- Carries the pan bearings and direct drive of a drone's camera turret, which is also its landing foot.
- Datum: pan axis, z up from the flat arm that the housing stands on.
- Arm: central opening 27.6 mm across; tapped M2 holes on radius 16, at 60°, 180° and 300° from aft.
- Lower bearing 10 x 22 x 6, its face level with the arm; upper bearing 8 x 16 x 5. A nut on the spindle draws them together.
- Between them: a motor ring 20 x 5 and an encoder ring 20 x 3, each with a lead going forward.
- A processor's face stands 19 mm ahead of the axis.
- Landing: 400 N up along the axis; or 304 N up with 152 N aft, 70 mm below the arm's face.
- Salt spray; bearings are sealed, drive and encoder must stay dry.
- 100 a year.

Sideways load decides the height. Taken about the lower bearing, 152 N at 73 mm is 11.1 N m. I set the bearings 22 mm apart between centres, so the small upper one sees about 505 N; at half the distance it would be twice that. The motor and encoder fit into the space between them.

Everything is round, so I turn it from 6061 bar and bore it from both ends. The body is 25 mm across and 27.5 tall. The lower bearing, pushed up by a landing, meets a step about 1 mm wide: 400 N on 65 mm² is 6 MPa. A lip with a 14 mm bore backs the upper one, so the nut can take out the play.

The flange is 37 mm across, just short of the processor, and 2 mm thick. In a sliding landing two of its M2 screws pull with about 300 N each, near 150 MPa. Two 3 mm holes let the leads out and are potted, so bearings and potting close the drive.

The model, in build123d:

```python
"""Pan housing. A sealed bearing closes each end, with motor and encoder between; the leads' holes are potted."""

import math
from build123d import *

LEAD_IN = 0.3
CLEAR = {1.6: 1.8, 2: 2.4, 2.5: 2.9, 3: 3.4}  # clearance holes
BEARING_D = 16
BEARING_WIDTH = 5
BEARING_LIP_D = 14
TORQUE_MOTOR_D = 20
ENCODER_L = 3
PAN_BEARING = (10, 22, 6)  # 6900: bore, outside, width
PAN_FLANGE_D, PAN_BODY_D, PAN_HEIGHT, PAN_FLANGE_T, PAN_SCREW_R = 37, 25, 27.5, 2, 16


def polar(radius, degrees):
    return Vector(radius * math.cos(math.radians(degrees)), radius * math.sin(math.radians(degrees)))


def point(place, *xyz):
    return (place * Pos(*xyz)).position


def bore(d, a, b, place=Location()):
    a, b = point(place, *a), point(place, *b)
    return Solid.make_cylinder(d / 2, (b - a).length, Plane(a, z_dir=b - a))


def spun(outline, axis=Axis.Z):
    """A solid of revolution from (radius, height) corners about z, or (x, radius) corners about x."""
    with BuildPart() as part:
        with BuildSketch(Plane.XZ):
            Polygon(*outline, align=None)
        revolve(axis=axis)
    return part.part


SEAT_D = BEARING_D + 0.03
PAN_LIP, PAN_DRIVE_Z, PAN_TOP_BEARING_Z = 1.5, 11.5, PAN_HEIGHT - BEARING_WIDTH  # the two bearings stand 22 apart
PAN_ENCODER_Z = PAN_TOP_BEARING_Z - PAN_LIP - ENCODER_L
PAN_SCREWS = [tuple(polar(PAN_SCREW_R, 60 + 120 * k))[:2] for k in range(3)]
PAN_LEAD_ZS, PAN_LEAD_D = (PAN_DRIVE_Z + 1.5, PAN_ENCODER_Z + 1.5), 3

body, low_seat, seat, room, lip = PAN_BODY_D / 2, (PAN_BEARING[1] + 0.03) / 2, SEAT_D / 2, TORQUE_MOTOR_D / 2 + 0.02, BEARING_LIP_D / 2
with BuildPart() as part:
    add(spun([(low_seat + LEAD_IN, 0), (PAN_FLANGE_D / 2, 0), (PAN_FLANGE_D / 2, PAN_FLANGE_T), (body, PAN_FLANGE_T), (body, PAN_HEIGHT), (seat + LEAD_IN, PAN_HEIGHT), (seat, PAN_HEIGHT - LEAD_IN),
              (seat, PAN_TOP_BEARING_Z), (lip, PAN_TOP_BEARING_Z), (lip, PAN_TOP_BEARING_Z - PAN_LIP), (room, PAN_TOP_BEARING_Z - PAN_LIP), (room, PAN_BEARING[2]), (low_seat, PAN_BEARING[2]), (low_seat, LEAD_IN)]))
    with Locations(*[(*p, PAN_FLANGE_T) for p in PAN_SCREWS]):
        Hole(CLEAR[2] / 2, PAN_FLANGE_T)
    add([bore(PAN_LEAD_D, (0, 0, z), (-PAN_BODY_D, 0, z)) for z in PAN_LEAD_ZS], mode=Mode.SUBTRACT)

result = part.part
```
